Needed: a low cover for the memory bank on the right of a server's CPU air duct. It also closes the low corner where the duct widens towards the fans. All in mm: x across, y back from the fan wall, z up from the board.

- Modules: x = 238 to 263, y = 38 to 172, 33 high. They need 0.8 l/s, entering from the fan side.
- Duct wall: outer face at x = 234.25, y = 33 to 176, with 4 mm holes at y = 85 and 165, z = 31.
- Duct cheek: slants from (234, 73) to (292, 23). It stands on the cover at z = 37.25 up to x = 266, and reaches the board beyond. From (292, 23) a leg runs to the fan wall.
- Board parts along x = 266: 8 high at y = 108 to 116; 2 high at y = 48 to 62, 102 to 105 and 137 to 141.
- A 7 mm cable lies on the board through (276, 17).
- 200 Pa, 60 °C, UL 94 V-0, 20,000 a year.

The cheek crosses above the bank, so the roof passes under it and widens into the corner as far as the leg. Its top is at z = 37.25, where the cheek stands, and 3.75 mm stays free above the modules.

It is 0.5 mm V-0 polycarbonate film, die-cut in one stroke, with four edges folded down warm.

The apron on the fan side stops 12 mm above the board, and rises to 19 mm for 17 mm of its length, where the cable takes some of the room. That leaves about 59 × 12 + 17 × 7 − 38 = 790 mm², so 0.8 l/s enters at 1 m/s.

The outer skirt reaches the board 2.75 mm outside the modules. It is notched 10 mm high over the tall part and 3 mm over the low ones; each notch is wide enough for its waste to be stripped.

Two flanges 12 mm deep are welded, one to the duct wall and one to the fan side of the cheek. The first has 4 mm holes that match the wall's, for jig pins.

The part in FreeCAD (millimetres):

```python
"""Right cover. The roof over the right memory bank, which widens into the mouth, with its skirt and notched apron."""

import FreeCAD as App
import Part
from FreeCAD import Vector

FILM = 0.5
FOLD_R = FILM  # inside; heat-set over a form in place of a scored crease, which no die here makes
CORNER_R = 0.8  # on the corners that no fold touches
RELIEF = 3  # beside a fold that ends at a corner
LAP = 12  # width of the welded flanges
INDEX_D, INDEX_YS = 4, (85, 165)  # index holes for the pins of the welding jigs
LENGTH = 176
TUNNEL_W, CENTRE_W = 83, 68
X3 = 2 * TUNNEL_W + CENTRE_W
MOUTH_RIGHT = 292
FLARE_RIGHT_Y = 73
LEG_Y = 23
COVER_W, COVER_Z, COVER_Y = 32, 37, 33
APRON_END_Y, APRON_Z, APRON_RELIEF_Z = 11, 12, 28
APRON_NOTCH_FROM, APRON_NOTCH_TO, APRON_NOTCH_Z = 36, 53, 19
SKIRT_YS = (64, 101, 106, 118, 136, 142)  # the right skirt steps over a header and low parts that fill its notches
SKIRT_ZS = (3, 0, 3, 10, 0, 3, 0)  # heights of its edge

BEND = FOLD_R + FILM / 2  # radius of a fold at the middle of the film
ROOT_Z = COVER_Z - BEND  # where the folds end and the flat flanges begin

X, Z = Vector(1, 0, 0), Vector(0, 0, 1)


def upright(start, end):
    """An upright plane that runs from start to end, and its length."""
    way = Vector(*end, 0) - Vector(*start, 0)
    return App.Placement(Vector(*start, 0), App.Rotation(way, Z, way.cross(Z))), way.Length


def side(x):
    return upright((x, 0), (x, LENGTH))[0]


def offset(plane, distance):
    """The plane, moved along its normal."""
    return plane * App.Placement(Vector(0, 0, distance), App.Rotation())


def crossing(plane, x):
    """Where an upright plane passes x, seen from above."""
    way = plane.Rotation.multVec(X)
    return x, plane.Base.y + (x - plane.Base.x) * way.y / way.x


def polygon(points):
    return Part.Face(Part.makePolygon(points + points[:1]))


def flange(plane, inward, *outline):
    """A flange with round corners and its fold to the roof, which lies on the inward (1 or -1) side of the plane.
    The outline begins with the edge at the fold."""
    panel = polygon([Vector(x, y, -FILM / 2) for x, y in outline]).extrude(Vector(0, 0, FILM))
    corners = [
        e for e in panel.Edges
        if abs(e.tangentAt(e.FirstParameter).z) > 0.99 and e.CenterOfMass.y < ROOT_Z - 0.01
    ]
    panel = panel.makeFillet(CORNER_R, corners)
    start, end = sorted(point[0] for point in outline[:2])
    root = polygon([
        Vector(start, ROOT_Z, -FILM / 2),
        Vector(end, ROOT_Z, -FILM / 2),
        Vector(end, ROOT_Z, FILM / 2),
        Vector(start, ROOT_Z, FILM / 2),
    ])
    fold = root.revolve(Vector(0, ROOT_Z, inward * BEND), Vector(inward, 0, 0), 90)
    shape = panel.fuse(fold)
    shape.Placement = plane
    return shape


COVER_INDEX = [(y, COVER_Z - LAP / 2) for y in INDEX_YS]  # through the wall and the lap; they set the cover's height
RIGHT_CHEEK, RIGHT_CHEEK_L = upright((X3, FLARE_RIGHT_Y), (MOUTH_RIGHT, LEG_Y))
CURTAIN = (COVER_W + FILM) / RIGHT_CHEEK.Rotation.multVec(X).x  # from the skirt on, the right cheek reaches down to the board

inner, outer, tip = X3 + FILM, X3 + COVER_W, MOUTH_RIGHT - 2 * FILM
apron_plane, apron_l = upright((inner, COVER_Y), (tip, APRON_END_Y))
apron_end, lap_plane = apron_l - 2 * FILM, offset(RIGHT_CHEEK, FILM)
lap_start, lap_end = CURTAIN + 2 * RELIEF, RIGHT_CHEEK_L - RELIEF
_, skirt_y = crossing(lap_plane, outer - FILM)
steps = [
    (y, z)
    for start, end, z in zip((skirt_y, *SKIRT_YS), (*SKIRT_YS, LENGTH), SKIRT_ZS)
    for y in (start, end)
]

# The flat of the roof ends where its folds begin
apron_fold, cheek_fold = offset(apron_plane, -BEND), offset(lap_plane, BEND)
roof_outline = [
    (inner + BEND, LENGTH),
    crossing(apron_fold, inner + BEND),
    crossing(apron_fold, tip),
    crossing(cheek_fold, tip),
    crossing(cheek_fold, outer - BEND),
    (outer - BEND, LENGTH),
]
roof = polygon([Vector(x, y, COVER_Z - FILM / 2) for x, y in roof_outline]).extrude(Vector(0, 0, FILM))

skirt = flange(side(outer), -1, (LENGTH, ROOT_Z), (skirt_y, ROOT_Z), *steps)

apron = flange(
    apron_plane, -1,
    (RELIEF, ROOT_Z), (apron_end, ROOT_Z), (apron_end, APRON_Z),
    (APRON_NOTCH_TO, APRON_Z), (APRON_NOTCH_TO, APRON_NOTCH_Z), (APRON_NOTCH_FROM, APRON_NOTCH_Z),
    (APRON_NOTCH_FROM, APRON_Z), (FILM, APRON_Z), (FILM, APRON_RELIEF_Z), (RELIEF, APRON_RELIEF_Z),
)

# The lap that hangs from the roof along the tunnel wall
cover_lap = flange(
    side(inner), 1,
    (COVER_Y + RELIEF, ROOT_Z), (LENGTH, ROOT_Z), (LENGTH, COVER_Z - LAP), (COVER_Y + RELIEF, COVER_Z - LAP),
)
for y, z in COVER_INDEX:
    cover_lap = cover_lap.cut(Part.makeCylinder(INDEX_D / 2, 2 * FILM, Vector(inner - FILM, y, z), X))

cheek_lap = flange(
    lap_plane, 1,
    (lap_start + BEND, ROOT_Z), (lap_end, ROOT_Z), (lap_end, COVER_Z - LAP), (lap_start + LAP, COVER_Z - LAP),
)

result = roof.multiFuse([skirt, apron, cover_lap, cheek_lap]).removeSplitter()
Part.show(result)
```
